When a robot's turning base overruns its range, a dog under the turret must run into something fixed, and this part is it. It stands upright in a blind hole in the iron base, Ø25 H7 and 40 mm deep, whose mouth is the datum. A polyurethane sleeve of 24.3 mm bore and 52 mm length goes over it, and the dog strikes the sleeve from either side between 34 and 52 mm above the datum. The drive can push there with 8.75 kN, which must leave no bend. A run at full speed brings about 400 J, and may spoil this part but not the base. It works in indoor factories; we need 400 a year.

The part must hold 8.75 kN, yet give way before the iron does in a full-speed hit. That calls for a ductile steel left soft, so I take S355 and turn it from bar in two chuckings.

The push acts about 43 mm above the hole: 8,750 × 43 = 376 Nm. A solid Ø25 has a section modulus of 1,534 mm³, so the stress is 245 MPa, below the yield of about 345. A harder run bends the post instead of snapping it.

It is 93 mm long, 40 in the hole and 53 above, which leaves 1 mm over the sleeve. The body is 0.04 mm over 25, for a press fit that needs no screw. A slim taper over the lowest 2 mm starts it straight in the hole, and a taper to Ø23 at the top lets the sleeve stretch on.

A plain round post would leave no way out for the air and oil that it shuts in the blind hole, and they could keep it off the floor. So a flat is milled 0.5 mm deep along the lower 42 mm: it ends 2 mm above the hole's mouth, where the way out stays open until the post is down. The flat must face the base's turning axis, square to the dog's push, where it costs next to no strength.

The part in OpenSCAD (millimetres):

```openscad
// Stop post.

$fn = 96;
eps = 0.01;

LEAD = 0.5;  // the lower end's radius is so much under the hole's
PRESS = 0.08;

STOP_SEAT = 122;
STOP_TOP = 175;
STOP_D = 25;
STOP_GRIP = 40;
STOP_HEIGHT = STOP_TOP - STOP_SEAT;
STOP_OUTSIDE = [
    [STOP_D / 2 - LEAD, -STOP_GRIP],
    [(STOP_D + PRESS / 2) / 2, 2 - STOP_GRIP],
    [(STOP_D + PRESS / 2) / 2, STOP_HEIGHT - 2],
    [STOP_D / 2 - 1, STOP_HEIGHT],
];
// lets air and oil out of the blind hole, and ends so far above its mouth
FLAT_DEPTH = 0.5;
FLAT_END = 2;
FLAT_Y = (STOP_D + PRESS / 2) / 2 - FLAT_DEPTH;  // the base's turning axis lies toward +y
FLAT = [[-5, FLAT_Y], [5, FLAT_Y], [5, STOP_D], [-5, STOP_D]];

module post() {
    difference() {
        rotate_extrude()
            polygon(concat([[0, -STOP_GRIP]], STOP_OUTSIDE, [[0, STOP_HEIGHT]]));
        translate([0, 0, -STOP_GRIP - eps])
            linear_extrude(STOP_GRIP + FLAT_END + eps)
                polygon(FLAT);
    }
}

post();
```
